One of the two folding blades on a drone rotor that turns clockwise, seen from above. 600 a year.

- Pivot: upright, 25 mm from the rotor axis.
- A brass bush is moulded into the eye: 12 mm outside, 6 mm long, with a groove 1.5 mm wide and 10.5 mm in diameter round its middle.
- The hub leaves 6 mm for the root, between washers.
- A block on the hub must stop the blade 93.5° from straight, either way. Its corners lie 14.6 mm from the pivot toward the rotor axis and 9 mm to each side.
- The next rotor's axis is 680 mm away; tips must pass with at least 50 mm between them.
- Lift per blade: 22 N at 4,500 rpm, 40 N at 6,000.
- Rain, chemicals, grass and the odd stone. Blades are replaced in pairs of equal weight.

Equal weight, blade after blade, points to a moulding, and 600 a year can carry a tool. PA6-GF30 is stiff enough and takes a knock.

At 6,000 rpm the pull matters most. A 39 g blade with its centre of mass 117 mm out makes 0.039 x 0.117 x 628² = 1.8 kN. The root is 28 x 6 mm; beside the bush 16 x 6 mm is left, which gives 19 MPa. The same 28 mm width brings the root's edge against the hub block at 93.5°.

The tip lies 280 mm from the pivot, 305 mm from the rotor axis, so neighbouring tips clear by 70 mm. The flat root eases into an aerofoil with its widest chord, 50 mm, 62 mm from the pivot, tapering to 15 mm. An even pitch of 203 mm twists it from about 20° there to 6° at the tip. Thickness falls from 4 to 1.8 mm. The edges stay 0.9 mm thick, so that the melt fills them.

The model, in FreeCAD:

```python
"""Blade CW."""

import math

import FreeCAD as App
import Part
from FreeCAD import Vector

PIVOT_PLAY = 0.05
BLADE_PIVOT = 25
BLADE_L = 280
BLADE_PITCH = 203
FOIL_T, TIP_T = 4.5, 1.8  # the aerofoil's thickness at root and tip
ROOT_W, ROOT_T, ROOT_L, CHORD, CHORD_AT, TIP_CHORD, EDGE_T = 28, 6, 14, 50, 62, 15, 0.9
EYE_BUSH, EYE_GROOVE = 12, (10.5, 1.5)  # moulded into the root, it spreads the blade's pull of 1.8 kN at 6000 rpm
SHOULDER = (5, 14)
BLADE_STATIONS = [ROOT_L + (BLADE_L - ROOT_L) * k / 21 for k in range(22)]


def blade_station(x):
    """Chord, slope, thickness and edge thickness at x from the pivot: the flat root eases into an aerofoil of even pitch."""
    t = min((x - ROOT_L) / (CHORD_AT - ROOT_L), 1)
    ease, along = t * t * (3 - 2 * t), (x - ROOT_L) / (BLADE_L - ROOT_L)
    chord = CHORD + (TIP_CHORD - CHORD) * (x - CHORD_AT) / (BLADE_L - CHORD_AT)
    thick = FOIL_T + (TIP_T - FOIL_T) * along
    return ROOT_W + (chord - ROOT_W) * ease, ease * BLADE_PITCH / (2 * math.pi * (x + BLADE_PIVOT)), ROOT_T + (thick - ROOT_T) * ease, ROOT_T + (EDGE_T - ROOT_T) * ease


def blade_section(x, hand):
    chord, slope, thick, edge = blade_station(x)
    swell = [(0, 0), (0.1, 0.66), (0.3, 1), (0.6, 0.78), (1, 0)]  # from the leading edge back
    back, face = ([Vector(x, hand * chord * (0.5 - u), slope * chord * (0.5 - u) + side * edge / 2 + share * max(thick - edge, 0) * v) for u, v in swell] for side, share in ((1, 0.85), (-1, -0.15)))
    curves = []
    for points in (back, face):
        curve = Part.BSplineCurve()
        curve.interpolate(Points=points, Parameters=[float(u) for u, _ in swell])
        curves.append(curve.toShape())
    return Part.Wire([curves[0], Part.makeLine(back[-1], face[-1]), curves[1], Part.makeLine(face[0], back[0])])


def make_blade_bush():
    """The groove round its waist keys it in the nylon."""
    bottom = Vector(0, 0, -ROOT_T / 2)
    rim = (ROOT_T - EYE_GROOVE[1]) / 2
    waist = Part.makeCylinder(EYE_GROOVE[0] / 2, ROOT_T, bottom)
    lower = Part.makeCylinder(EYE_BUSH / 2, rim, bottom)
    upper = Part.makeCylinder(EYE_BUSH / 2, rim, Vector(0, 0, EYE_GROOVE[1] / 2))
    bore = Part.makeCylinder((SHOULDER[0] + PIVOT_PLAY) / 2, ROOT_T, bottom)
    return waist.multiFuse([lower, upper]).cut(bore).removeSplitter()


hand = -1

r, z = ROOT_W / 2, -ROOT_T / 2
outline = Part.Wire([
    Part.Arc(Vector(0, r, z), Vector(-r, 0, z), Vector(0, -r, z)).toShape(),
    Part.makeLine(Vector(0, -r, z), Vector(ROOT_L, -r, z)),
    Part.makeLine(Vector(ROOT_L, -r, z), Vector(ROOT_L, r, z)),
    Part.makeLine(Vector(ROOT_L, r, z), Vector(0, r, z)),
])
root = Part.Face(outline).extrude(Vector(0, 0, ROOT_T))
root = root.cut(Part.makeCylinder(EYE_GROOVE[0] / 2, ROOT_T, Vector(0, 0, z)))
root = root.cut(make_blade_bush())
foil = Part.makeLoft([blade_section(x, hand) for x in BLADE_STATIONS], True, False, False, 8)

result = root.fuse(foil).removeSplitter()
Part.show(result)
```
